- We need 20,000 a year of a landing leg that stands under each motor of a 69 g indoor quadcopter and also sets that motor's height.
- Datum: motor axis x = 0, floor z = 0, x along the arm; mm.
- The arm is glass-epoxy circuit board, 1.6 ± 0.16 thick, underside at z 24.5. The leg grips it at two faces, x = ±7.7. A slot 1.9 wide starts at each: the inboard one is 6 long, the outboard one runs out of the arm's tip, 9.3 from the axis.
- The motor, 7 in diameter, stands on the leg at z 16.5.
- A rubber grommet surrounds it: 11.6 across for 1.2 below the arm, 12.2 across for 2.6 above.
- In a fall, 20 N comes up through the foot.
- It goes on from below by hand, and must stay on while it is being fixed.

Because the arm is circuit board, the leg can be too: 1.6 mm FR4, routed flat, with tinned lands for soldering to the arm. It fits the 1.9 mm slots edge-on.

Two prongs hook over the arm. Their barbs stand at ±7 mm, so each springs 0.7 mm to pass the faces at 7.7 mm, and still clears the grommet's dome by 0.9 mm. The notches are 1.9 mm high, for the thickest arm.

A solid fork would break. Its prongs, 3.1 mm wide, would flex over only 10 mm: 3 x 20,000 x 3.1 x 0.7 / (2 x 10²) = 650 MPa. A 1.2 mm slit down to a window lets them flex over 22 mm instead. The same sum then gives about 135 MPa, somewhat more in truth because the middle is stiffer.

The fork's floor at 16.5 mm carries the motor, with 1.2 mm free on each side. Holes of 0.8 mm clear the notches' routed corners.

The part in OpenSCAD (millimetres):

```openscad
// Leg.

$fn = 96;

BOARD_T = 1.6;
SLOT_W = BOARD_T + 0.3;  // takes the thickest laminate in the narrowest routed slot
ROUTER_R = 0.5;
RELIEF_D = 0.8;  // plated half holes square the corners of each leg joint, and tie its lands on both faces together
RELIEF_IN = ROUTER_R * (1 - sqrt(0.5));  // they are centred on the routed corner
FRAME_Z = 24.5;
FOOT_HALF = 4.2;
FOOT_R = 2.2;
LEG_HALF = 7.8;
KNEE_Z = 12.3;
KNEE_R = 8;
HOOK_HALF = 10;
HOOK_Z = 21.6;
LEG_H = 28.6;
HOOK_R = 0.8;
BARB_HALF = 7;
BARB_Z = FRAME_Z + SLOT_W;
THROAT_HALF = 8;
LEAD_IN_W = 1.6;  // opens 0.9 a side wider than the arm's seats, which spread each prong by 0.7
LEAD_IN_H = 2;
LEAD_IN_R = 5;
THROAT_RELIEFS = [
    for (side = [-1, 1], z = [FRAME_Z + RELIEF_IN, BARB_Z - RELIEF_IN])
        [side * (THROAT_HALF - RELIEF_IN), z]
];
JAW_HALF = 6.5;
JAW_Z = 22.8;
FORK_HALF = 4.7;
MOTOR_Z = 16.5;
SLIT_W = 1.2;
WINDOW_Z = 4.2;
WINDOW_H = 7.6;
WINDOW_FOOT = 4.6;
WINDOW_HEAD = 8.6;
WINDOW_R = [1.2, 2];
eps = 0.01;

// Points along an arc, both ends included.
function arc(centre, r, start, sweep) =
    let (steps = max(2, ceil($fn * abs(sweep) / 360)))
    [for (i = [0:steps])
        let (a = start + sweep * i / steps)
        centre + r * [cos(a), sin(a)]];

// The arc that rounds corner b, on the way from a to c.
function fillet(a, b, c, r) =
    let (
        u = (a - b) / norm(a - b),
        v = (c - b) / norm(c - b),
        half = acos(u * v) / 2,
        centre = b + (u + v) / norm(u + v) * r / sin(half),
        from = b + u * r / tan(half) - centre,
        turn = sign(cross(b - a, c - b)) * (180 - 2 * half)
    )
    arc(centre, r, atan2(from.y, from.x), turn);

// A closed contour of [x, y, radius] corners; radius 0 stays sharp.
function rounded(corners) =
    let (n = len(corners), p = [for (c = corners) [c.x, c.y]])
    [for (i = [0:n - 1])
        each corners[i][2] == 0
            ? [p[i]]
            : fillet(p[(i + n - 1) % n], p[i], p[(i + 1) % n], corners[i][2])];

// The curved mouth of the fork, from its tip down to the barb.
function lead_in() =
    let (
        mouth = [BARB_HALF + LEAD_IN_W, LEG_H],
        barb = [BARB_HALF, LEG_H - LEAD_IN_H],
        chord = barb - mouth,
        half = norm(chord) / 2,
        centre = (mouth + barb) / 2
            + [-chord.y, chord.x] / norm(chord) * sqrt(pow(LEAD_IN_R, 2) - pow(half, 2)),
        from = mouth - centre
    )
    arc(centre, LEAD_IN_R, atan2(from.y, from.x), 2 * asin(half / LEAD_IN_R));

// The routed contour: a flat fork, foot on y = 0. The slit lets its prongs spring over the arm; the motor stands in it.
module leg_outline() {
    side = [
        [FOOT_HALF, 0, FOOT_R],
        [LEG_HALF, KNEE_Z, KNEE_R],
        [LEG_HALF, HOOK_Z, ROUTER_R],
        [HOOK_HALF, HOOK_Z, 0],
        [HOOK_HALF, LEG_H, HOOK_R],
        for (p = lead_in()) [p.x, p.y, 0],
        [BARB_HALF, BARB_Z, 0],
        [THROAT_HALF, BARB_Z, ROUTER_R],
        [THROAT_HALF, FRAME_Z, ROUTER_R],
        [JAW_HALF, FRAME_Z, 0],
        [JAW_HALF, JAW_Z, ROUTER_R],
        [FORK_HALF, JAW_Z, 0],
        [FORK_HALF, MOTOR_Z, ROUTER_R],
        [SLIT_W / 2, MOTOR_Z, 0],
        [SLIT_W / 2, WINDOW_Z + WINDOW_H, 0],
        [WINDOW_HEAD / 2, WINDOW_Z + WINDOW_H, WINDOW_R[1]],
        [WINDOW_FOOT / 2, WINDOW_Z, WINDOW_R[0]]
    ];
    other_side = [for (i = [len(side) - 1:-1:0]) [-side[i].x, side[i].y, side[i][2]]];
    polygon(rounded(concat(side, other_side)));
}

difference() {
    linear_extrude(BOARD_T) leg_outline();
    for (p = THROAT_RELIEFS)
        translate([p.x, p.y, -eps])
            cylinder(d = RELIEF_D, h = BOARD_T + 2 * eps);
}
```
